- Hangs a garden gate's leaf on its post. Two a gate, 20,000 a year.
- From the top down it passes: a post knuckle 40 mm high; a 16 mm gap with a loose 13 mm spacer; a leaf knuckle 40 mm high; a nylon washer 1.6 mm thick, 12 mm across, with a 6.4 mm bore.
- Both knuckles have a 6.5 mm bore and are 11.5 mm across.
- The leaf hangs on the washer, and the pin hangs on the post knuckle.
- The leaf must turn freely however hard the fitter tightens things, and nobody may lift it off by hand.
- The pin goes in from above, once leaf and post are in place.
- Worst load: 154 N sideways between the middles of the knuckles, with 139 N down.
- Rain, no upkeep.

The sideways load decides the material. At the lower edge of the post knuckle it has a lever of 36 mm, so a 6 mm shank sees 154 x 36 / 21.2 = 262 MPa. Mild steel would bend. I use 23MnB4, hardened to class 8.8 and zinc plated.

A 10 mm head rests on the post knuckle. The shank is 97.6 mm long: two knuckles, the gap and the nylon washer. There it steps down to an M5 thread. A steel washer and locknut tighten against this shoulder and not against the hinge, so the 3 mm of play beside the spacer can't be lost.

The thread ends 112 mm below the head, which leaves some to spare past the nut. A slot in the head, 1.6 mm wide, holds the pin meanwhile. Cold heading and thread rolling suit this shape, with hardly any waste.

CAD program (CadQuery, mm):

```python
"""Hinge pin. Slotted pin that the leaf hangs on. Its nut is tightened against the shoulder, which leaves the knuckles free."""

import cadquery as cq

END_CHAMFER = 0.5  # on the threaded end
FLAG_H = 40
KNUCKLE_GAP = 16
PIN_D, PIN_L, PIN_HEAD_D, PIN_HEAD_H = 6, 112, 10, 2.5
PIN_THREAD, PIN_SLOT_W, PIN_SLOT_DEPTH, HEAD_R = 5, 1.6, 1.2, 1
WASHER_T = 1.6
HINGE_H = 2 * FLAG_H + KNUCKLE_GAP
SHANK_L = HINGE_H + WASHER_T

pin = (
    cq.Workplane("XY")
    .circle(PIN_HEAD_D / 2)
    .extrude(PIN_HEAD_H)
    .faces(">Z")
    .edges()
    .fillet(HEAD_R)
    .faces("<Z")
    .workplane()
    .circle(PIN_D / 2)
    .extrude(SHANK_L)
    .faces("<Z")
    .workplane()
    .circle(PIN_THREAD / 2)
    .extrude(PIN_L - SHANK_L)
    .faces("<Z")
    .edges()
    .chamfer(END_CHAMFER)
    .faces(">Z")
    .workplane()
    .rect(2 * PIN_HEAD_D, PIN_SLOT_W)
    .cutBlind(-PIN_SLOT_DEPTH)
)

result = pin
```
